Two sheet covers close a glass lifter's housing and overlap along its middle. On each side of the hub, a part under the seam must hold their screws.

Datum: the hub's axis, x outward along the seam, y toward the upper cover.
- Screws are M4: two through both covers at (140, -3) and (255, -3), one through the upper cover at (276, 22).
- The lower cover ends at y = 4, the upper one at y = -9.
- The covers have a round opening of 105 mm radius, and nothing may show in it.
- Below lies the edge of a 12.7 mm rib, out to x = 230, then a 50.8 mm wide tube from x = 240. Both are 4.76 mm under the covers. The part is welded to the tube.
- The housing's wall slopes from x = 303 at y = 0 to x = 287 at y = 29.
- 300 a year, left and right together.

The space between tube and covers is exactly 4.76 mm, so the part is a flat piece of that plate. It takes M4 threads through its full thickness, nearly seven turns. Only cover screws load it, and S235 is enough. It is laser-cut, then drilled and tapped in a jig.

The bar is 18 mm wide, from y = -9 to 9, which backs the whole overlap. It starts at x = 107, 2 mm outside the round opening. At the outer end it turns up into a small ear round the third screw, with its edges 7 mm from the hole's centre on two sides, and stops about 4 mm short of the sloping wall.

Because the threads go right through and the bar is flat, the same piece turned over serves the other side. One drawing covers both.

The part in build123d (millimetres):

```python
"""Seam bar."""

from build123d import *

T5 = 4.76
M4 = dict(d=3.3, tap=4)
COVER_HOLE_R = 105  # radius of the covers' round opening
LAP_Y = -9
SEAM_SCREWS, CORNER_SCREW = [(140, -3), (255, -3)], (276, 22)


def outline(points, plane=Plane.XY, radius=0):
    """A closed outline with its corners rounded."""
    with BuildSketch(plane) as sketch:
        Polygon(*points, align=None)
        if radius:
            fillet(sketch.vertices(), radius)
    return sketch.sketch


def hole(at, along, depth, **sizes):
    return dict(at=list(at), along=list(along), depth=depth, **sizes)


def drilled(holes):
    """What drill, tap and reamer take out."""
    tools = []
    for h in holes:
        plane, r = Plane(origin=h["at"], z_dir=h["along"]), h.get("ream", h["d"]) / 2
        tools += [Solid.make_cylinder(r, h["depth"], plane), Solid.make_cone(r, 0, 0.6 * r, plane.offset(h["depth"]))]
        if "tap" in h:
            tools.append(Solid.make_cylinder(h["tap"] / 2, h["tap_depth"], plane))
    return tools


def through(points, thickness, **sizes):
    """Holes through a plate that lies on z = 0."""
    more = dict(tap_depth=thickness + 3) if "tap" in sizes else {}
    return [hole((x, y, thickness), (0, 0, -1), thickness + 6, **sizes, **more) for x, y in points]


SEAM_BAR_HOLES = through([*SEAM_SCREWS, CORNER_SCREW], T5, **M4)

start, (x, y) = COVER_HOLE_R + 2, CORNER_SCREW
with BuildPart() as bar:
    extrude(outline([(start, LAP_Y), (x + 7, LAP_Y), (x + 7, y + 7), (x - 7, y + 7), (x - 20, -LAP_Y), (start, -LAP_Y)], radius=2), amount=T5)
    add(drilled(SEAM_BAR_HOLES), mode=Mode.SUBTRACT)

result = bar.part
```
